- Carries and turns the line spool of a drone's winch.
- Datum: the spool's middle, x along the shaft.
- Two ball bearings, 6 × 13 × 5, have their inner faces at x = ±35.5. They are bonded to the shaft.
- The spool has an 8 mm bore, reaches from −33 to 33, and is driven by a 2.5 mm steel pin across x = 0.
- A pinion with a 6 mm bore sits from −56.5 to −44.5, its M3 set screw at −53.5.
- A coupling with a 6 mm bore starts at 42.5, its M4 set screw at 46.3. The motor's shaft begins at 50.
- Both set screws come from the same side, in line with the pin.
- Load: 25 N of line. A snag pulls with up to 120 N before the brake slips at 1.6 N m.
- Dry, some dust; 40 a year.

The spool's bore suits 7.938 mm bright bar, so the middle of the shaft stays as bought. I use 303 stainless, which doesn't rust and turns well.

A 5.98 mm journal is turned on each end, a sliding fit with room for the bonding compound. The shoulders stand at ±35.4, 0.1 mm short of each bearing, so they locate the shaft without squeezing the bearings. It runs from −56.5, flush with the pinion, to 49.5, just short of the motor's shaft.

Each set screw gets a flat 0.5 mm deep and 5 mm long. Both flats lie on one side, in line with the pin hole, so one clamping mills and drills them all. The hole is 2.49 mm, a press fit for the pin.

The hole is the weak spot in bending: 120 N × 76 mm / 4 = 2.3 N m on about 23 mm³ gives 100 MPa. In a journal, 1.6 N m gives 38 MPa of shear. Both are safe.

The part in build123d (millimetres):

```python
"""Spool shaft, drawn along z: the program's z is the brief's x."""

import math
from build123d import *

shaft_d = 7.938
journal_d = 6
flat_depth = 0.5
flat_l = 5
spool_pin_d = 2.5
cheek_x = 35.5
spool_bearing = (6, 13, 5)
slip = 0.02
shoulder_x = cheek_x - 0.1
pin_grip = 0.01  # the hole for the spool's m6 pin is reamed so much under size
coupling_x = 42.5
coupling_screws = (3.8, 11.2)
shaft_tail = -56.5
shaft_nose = 49.5
gear_screw_x = -53.5


def outline(points, corner=0, plane=Plane.XY):
    """A polygon, with rounded corners if a radius is given."""
    area = sum(a[0] * b[1] - a[1] * b[0] for a, b in zip(points, [*points[1:], points[0]]))
    with BuildSketch(plane) as sketch:
        Polygon(*(points if area > 0 else points[::-1]), align=None)
        if corner:
            fillet(sketch.vertices(), corner)
    return sketch.sketch


def half_section(*points):
    """Radius and height of a piece that is turned about Z."""
    return outline(points, plane=Plane.XZ)


def shaft_flat(d, at):
    """What a set screw's flat takes off a shaft, on its -y side."""
    return Pos(0, -d / 2, at) * Solid.make_box(d, 2 * flat_depth, flat_l, Plane((-d / 2, -flat_depth, -flat_l / 2)))


def journal(bearing, shoulder, end):
    """One end of a shaft, from its tip inward: a sliding seat, on which retaining compound holds the bearing, and the shoulder for its inner ring."""
    way, seat = math.copysign(1, end), (bearing[0] - slip) / 2
    return [(seat - 0.4, end), (seat, end - 0.4 * way), (seat, shoulder_x * way), (shoulder / 2, shoulder_x * way)]


spool_shaft_outline = (*journal(spool_bearing, shaft_d, shaft_nose), *journal(spool_bearing, shaft_d, shaft_tail)[::-1])

with BuildPart() as shaft:
    revolve(half_section((0, shaft_nose), *spool_shaft_outline, (0, shaft_tail)), Axis.Z)
    for at in (gear_screw_x, coupling_x + coupling_screws[0]):
        add(shaft_flat(journal_d, at), mode=Mode.SUBTRACT)
    Cylinder((spool_pin_d - pin_grip) / 2, shaft_d + 1, rotation=(90, 0, 0), mode=Mode.SUBTRACT)

result = shaft.part
```
